Two cast housings of a robot arm need a straight, hollow link between them. Measured from the link's lower end, the lower housing has a Ø94 socket from 0 to 36 mm and the upper one a Ø94 socket from 516 to 544 mm. Both are to be bonded, with two 6 mm cross pins each, 40° to either side of the back, at 18 and 530 mm.

Eleven leads of up to 5 mm run inside and are twisted by 100° each way, so they need a smooth bore of at least 75 mm. The drives below can put 1310 N·m of bending, when a brake closes, and 660 N·m of twist into the link. It works in coolant mist, and weight counts because a motor has to lift it. Yearly need: 400.

Bending and twist in every direction ask for a round tube, and extruded 6061-T6 comes nearly finished. I take 95 × 5 mm, sawn to 544 mm. Its 85 mm bore leaves the leads room to twist.

Only the ends are turned, to Ø93.84, which leaves 0.08 mm a side for adhesive in the sockets and cleans up the extruded surface where the bond needs it. The step back to Ø95 lies 1 mm outside each socket. The thinned end is the weakest plain section: 1310 N·m / 26,500 mm³ = 49 MPa, far below the alloy's yield of about 240, which leaves room for the stress round the pin holes.

The shorter, 28 mm bond would see 6.7 MPa of shear even under the full 1310 N·m. The pin holes go right through the wall and are drilled in a jig. Chamfers at the bore keep the leads off sharp edges.

The part in CadQuery (millimetres):

```python
"""Upper tube."""

import cadquery as cq

UPPER_LENGTH = 700
BOND = 0.08
LEAD = 0.5
HUB_SOCKET = 116
SOCKET_R = 58
UPPER_R = 47.5
HUB_TUBE_END = 80
UPPER_SEAT_R = 47
UPPER_WALL = 5
PIN_ANGLE = 40
RING_SOCKET = -104
RING_TUBE_END = -76
UPPER_TUBE = UPPER_LENGTH + RING_TUBE_END - HUB_TUBE_END

HUB_PINS = (HUB_SOCKET + HUB_TUBE_END) / 2 - HUB_TUBE_END
RING_PINS = UPPER_LENGTH + (RING_SOCKET + RING_TUBE_END) / 2 - HUB_TUBE_END
PIN_D, UPPER_PIN = 6, 16


def tube_section(r, wall, seat, length, first, second):
    """A tube whose ends are turned to their sockets, over the lengths first and second."""
    end = seat - BOND
    bore = r - wall
    return [
        (bore, LEAD),
        (bore + LEAD, 0),
        (end - LEAD, 0),
        (end, LEAD),
        (end, first + 0.5),
        (r, first + 1),
        (r, length - second - 1),
        (end, length - second - 0.5),
        (end, length - 0.3),
        (end - 0.3, length),
        (bore + LEAD, length),
        (bore, length - LEAD),
    ]


UPPER_TUBE_SECTION = tube_section(UPPER_R, UPPER_WALL, UPPER_SEAT_R, UPPER_TUBE, HUB_SOCKET - HUB_TUBE_END, RING_TUBE_END - RING_SOCKET)

tube = cq.Workplane("XZ").polyline(UPPER_TUBE_SECTION).close().revolve(360, (0, 0), (0, 1))

# the angles count from +y, the back
pins = (
    cq.Workplane("XZ", origin=(0, SOCKET_R, 0))
    .pushPoints([(0, HUB_PINS), (0, RING_PINS)])
    .circle(PIN_D / 2)
    .extrude(UPPER_PIN + 2)
)
for angle in (-PIN_ANGLE, PIN_ANGLE):
    tube = tube.cut(pins.rotate((0, 0, 0), (0, 0, 1), angle))

result = tube
```
